A stone saw's rails stand on hollow steel walls. Each wall is lifted by two tubes that pass through its middle bay. This panel closes one side of that bay and holds the tubes.

- Opening between the posts: 1,470 mm wide, 800 mm high. Datum: middle of its lower edge.
- Lifting tubes: 200 mm wide, 120 mm high outside, corner radius 8 mm, centred at x ±400 mm, 230 mm up. They pass square through the panel.
- Load: the wall weighs about 900 kg and hangs on four such tube seats, so 2.2 kN upwards at each.
- The panel becomes a permanent part of the steel frame and is splashed with stone slurry.
- 480 a year.

The panel is a flat sheet of S235, the same weldable steel as the frame, cut by laser in one pass with both windows. Its edges are welded to the frame. A sheet exactly as large as the 1,470 x 800 mm opening jams if the welded frame is even slightly tight. The panel therefore stops 1.5 mm short at each outer edge and measures 1,467 x 797 mm; the weld closes that gap.

Strength hardly matters. A tube pressing up through the seam on its flat top, 184 mm long, gives 2,200 / (184 x 3) = 4 MPa in 3 mm sheet, and 507 mm of sheet stands above each window.

The windows measure 203 x 123 mm with 6 mm corners. A tube to EN 10219 may be 0.8% oversize, 201.6 x 121 mm, with corners as sharp as 6.4 mm. Such a tube is 1.3 mm too wide for a window that leaves only 0.15 mm on every side of the nominal size. Through these windows it slides in by hand, and the seam round a tube has about 1.5 mm to bridge along the flats and 3 mm at the corners. The tubes go through both panels of the bay before either panel is welded, and so line up the windows. Two identical windows set evenly about the middle let the panel serve on either face of either wall.

The part in CadQuery (millimetres):

```python
"""Pocket panel."""

import cadquery as cq

WALL_HIGH = 1300
WALL_THICK = 300
SILL, WALL_CAP, WALL_POST, POCKET = (WALL_THICK, 300, 6), (WALL_THICK, 200, 6), (WALL_THICK, 100, 5), (200, 120, 4)  # wide, high, wall
BAY = 1570
WALL_SHEET = 3
PANEL_HIGH = WALL_HIGH - SILL[1] - WALL_CAP[1]
POCKET_Y, POCKET_Z = 400, 530
WELD_GAP = 1.5  # round the panel and round each tube; the seams close it


def make_wall_panel():
    return (
        cq.Workplane("XY")
        .center(0, PANEL_HIGH / 2)
        .rect(BAY - WALL_POST[1] - 2 * WELD_GAP, PANEL_HIGH - 2 * WELD_GAP)
        .extrude(WALL_SHEET)
    )


pockets = (
    cq.Workplane("XY")
    .pushPoints([(-POCKET_Y, POCKET_Z - SILL[1]), (POCKET_Y, POCKET_Z - SILL[1])])
    .rect(POCKET[0] + 2 * WELD_GAP, POCKET[1] + 2 * WELD_GAP)
    .extrude(WALL_SHEET)
    .edges("|Z")
    .fillet(1.5 * POCKET[2])  # a tube's sharpest corner is 1.6 walls
)

panel = make_wall_panel().cut(pockets)

result = panel
```
